The oval core of a strain wave reducer's input: it springs a flexible ball bearing to shape and spins inside it at 2,000 rpm. Datum is its front face; heights behind it are negative.

- Bearing inner race: 45.2 mean bore, 6.4 wide, flush with the front, balls in a plane at -3.2. The race must stand 0.25 out on one axis and 0.25 in on the other, and must not slip off under 230 N.
- Ball cage behind the race, 50.7 inside.
- Hub through the middle, 26 across, up to 0.1 off centre.
- Coupling ring behind, face at -7.5, with two opposite lugs 7.98 wide and 3 high, between 15 and 17.5 from the axis.
- Torque 3.8 Nm at most.
- The shop can't grind anything but round and flat.

Since the oval can't be ground, it is milled to finished size in C45, a steel that cuts cleanly. The blank is turned with a stub to hold it by. After milling it is turned over to lose the stub and take its slot and pockets.

The oval averages 45.24, a press of 0.04 in the race, to hold it against the 230 N. A round shoulder, 47.5 across and 1 thick, stops the race at the back and clears the cage.

The bore is 26.4, so the cam floats 0.2 each way on the hub and centres itself in the gear. The 8 mm slot for the lugs runs along the short axis, where the balls carry no load. Two curved pockets beside it cut the spinning mass. Slot and pockets are both 3.2 deep and stop 1 mm behind the ball plane, so the cam stays solid under the balls.

The model, in build123d:

```python
"""Cam. Its front face lies at z = 1, so heights here are 1 more than the brief's."""

from build123d import *

EDGE = 0.3  # broken edges and small lead-ins
WAVE = 0.25  # the race stands out so far on the long axis, and in on the short one
HUB_D = 26
CUP_BORE = 61.3
CAM_D = 45.2  # mean of the oval
CAM_PRESS = 0.04  # every cam is gauged to this within 0.01, and holds 800 N at least against a thrust of 230
CAM_FACE_Z = 1
CAM_BORE = HUB_D + 0.4  # the cam floats on the hub and centres itself
CAM_SHOULDER_D = 47.5
CAM_POCKET_PCD = 36  # two curved pockets in the cam's back keep the input's inertia down
CAM_POCKET_W = 6.5
CAM_POCKET_ENDS = (30, 150)  # degrees from the slot
INNER_RACE_W = 6.4
CAM_SEAT_Z = CAM_FACE_Z - INNER_RACE_W
CAM_BACK_Z = CAM_SEAT_Z - 1
SLOT_W = 8
LUG_H = 3
CAM_SLOT_DEPTH = LUG_H + 0.2


def oval(d):
    """Half axes of a ring of mean diameter d on the cam: the short axis lies along the slot, X."""
    return d / 2 - WAVE, d / 2 + WAVE


pocket_arc = Edge.make_circle(CAM_POCKET_PCD / 2, Plane.XY, *CAM_POCKET_ENDS)
with BuildPart() as cam:
    with BuildSketch(Plane.XY.offset(CAM_SEAT_Z)):
        Ellipse(*oval(CAM_D + CAM_PRESS))
    extrude(amount=INNER_RACE_W)
    with BuildSketch(Plane.XY.offset(CAM_BACK_Z)):
        Circle(CAM_SHOULDER_D / 2)
    extrude(amount=CAM_SEAT_Z - CAM_BACK_Z)
    Hole(CAM_BORE / 2)
    chamfer(cam.edges().group_by(Axis.Z)[-1] + cam.edges().group_by(Axis.Z)[0], EDGE)
    # The slot lies on the short axis, where the race carries no load
    with BuildSketch(Plane.XY.offset(CAM_BACK_Z)):
        Rectangle(CUP_BORE, SLOT_W)
    extrude(amount=CAM_SLOT_DEPTH, mode=Mode.SUBTRACT)
    # The pockets are as deep as the slot, so the cam stays solid under the balls
    with BuildSketch(Plane.XY.offset(CAM_BACK_Z)), PolarLocations(0, 2):
        SlotArc(pocket_arc, CAM_POCKET_W)
    extrude(amount=CAM_SLOT_DEPTH, mode=Mode.SUBTRACT)

result = cam.part
```
